Hydrogen condenses in this small vessel and so shows, on a distant pressure gauge, how cold a cryopump's last stage is. It stands on a copper station 6 mm thick, centred at radius 15 mm between a barrel of radius 11.5 and the rim at 19.5, in a blind seat 4.5 mm deep that will be bored to suit. A capillary of 1.6 mm outside comes down on the same axis and ends 12.5 mm above the station's top face. Inside there is hydrogen at up to 7 bar absolute, outside high vacuum, and temperatures run from 80 °C at bake-out down to about 10 K; 300 a year.

The reading is only as good as the contact with the station, so the bulb has no floor of its own. It is a copper tube open at the foot, and the station's seat closes it: liquid hydrogen, frozen below about 14 K, lies on the very metal being measured. OFHC copper also brazes to the station in the vacuum furnace and shrinks with it.

Turned from 8 mm bar, it is 6 mm outside, which clears the barrel by 0.5 mm. The 4.2 mm bore runs 18 mm up and holds 0.25 cm³. The wall of 0.9 mm carries about 2 MPa at 7 bar.

The top 4 mm is drilled only 1.7 mm, a close sleeve for brazing the capillary. The capillary's end stands 1 mm proud inside the chamber, so braze that runs through the joint does not easily block its mouth.

CAD program (CadQuery, mm):

```python
"""Vapour bulb, upright; z = 0 is its open foot on the seat's floor, 4.5 mm below the station's top face."""

import cadquery as cq

BULB_D = 6
BULB_L = 22
CAPILLARY_D = 1.6

result = (
    cq.Workplane("XY")
    .circle(BULB_D / 2)
    .extrude(BULB_L)
    .faces(">Z")
    .edges()
    .chamfer(0.5)
    .faces(">Z")
    .workplane()
    .hole(CAPILLARY_D + 0.1)
    .faces("<Z")
    .workplane()
    .hole(BULB_D - 1.8, BULB_L - 4)
)
```
